To hang a heavy switch on a pole, a lineman lays the crossarm between two upright M14 bolts and closes a bar over the top. The bar is the part wanted. Sizes are from the first bolt's axis.

- The second bolt stands 100 mm away. It is hinged at its foot and swings outward, away from the first, with its nut still on.
- The bar stays on the first bolt and turns about it to clear the arm. For a wide arm this bolt swings outward too, with the bar lifted up to its nut.
- Both nuts have 30 mm flanges and need a flat seat.
- The arm is up to 80 mm wide and may be much narrower. It lies midway between the bolts.
- Load: up to 1.8 kN of weight at the middle, plus the nuts' grip.
- If the second nut works loose by a few turns, its bolt must not swing out.
- Gloved hands, rain and frost; no upkeep.
- Two per switch, 2,000 a year.

One end needs a hole and the other an open fork, because the second bolt has to swing in with its nut on. The hole is 15 mm and the fork 16 mm wide, which leaves an M14 bolt free even with zinc on both.

The fork's end is bent up by 30°. The bend begins 119 mm from the first bolt, just beyond the nut's flange at 115 mm. The tip stands about 15 mm above the flat, so a nut that is only a few turns loose meets the ramp and its bolt cannot swing out.

A narrow arm bends the bar most: 1800 N × 100 mm / 4 = 45 N·m. The nuts' grip adds far more, since each nut pulls 50 mm from the middle: the usual 50 N·m gives 17.9 kN a nut, and 893 N·m. So the bar is 48 mm wide and 20 mm thick, in S355: with 3200 mm³ it bears 45 + 893 = 938 N·m at 293 MPa, and yields at 345 MPa. The fitting instructions must give the 50 N·m.

A bar 10 mm thick in S235 would carry the weight at 56 MPa. Of its 235 MPa that leaves 179 MPa, or 143 N·m, for the grip, so it would bend for good at 2.9 kN a nut, which an M14 nut reaches at only 8 N·m.

At 20 mm the bend needs an inside radius of 50 mm, and the bar's length must lie along the plate's rolling direction, or the outside of the bend may crack.

The outline, hole and fork are laser-cut flat, then one bend finishes the shape. Hot-dip zinc protects the cut edges as well.

The part in OpenSCAD (millimetres):

```openscad
// Clamp plate.

$fn = 96;

SWING_X = 50;
CLAMP_T = 20;  // in S355, for the nuts' grip on a narrow arm
WIDTH = 48;
BEND = 30;
eps = 0.01;

knee = [2 * SWING_X + 35, CLAMP_T / 2];  // the bend begins 16 before it, clear of the nut's flange

function polar(centre, radius, angle) = centre + radius * [cos(angle), sin(angle)];

// The section of a strip t thick, bent up by angle at the knee with this inside radius.
module folded(start, knee, length, angle, t, radius) {
    middle = radius + t / 2;
    centre = knee + [-middle * tan(angle / 2), middle];
    end = polar(knee, length, angle);
    steps = 16;
    polygon(concat(
        [start - [0, t / 2]],
        [for (i = [0:steps]) polar(centre, radius + t, -90 + angle * i / steps)],
        [polar(end, t / 2, angle - 90), polar(end, t / 2, angle + 90)],
        [for (i = [steps:-1:0]) polar(centre, radius, -90 + angle * i / steps)],
        [start + [0, t / 2]]
    ));
}

difference() {
    rotate([90, 0, 0])
        linear_extrude(WIDTH, center = true)
            folded([-22, CLAMP_T / 2], knee, 33, BEND, CLAMP_T, 50);

    translate([0, 0, -eps])
        cylinder(r = 7.5, h = CLAMP_T + 2 * eps);

    // the other bolt swings into this fork
    translate([0, 0, -eps])
        linear_extrude(3 * CLAMP_T + eps)
            hull()
                for (x = [2 * SWING_X, 4 * SWING_X])
                    translate([x, 0])
                        circle(d = 16);
}
```
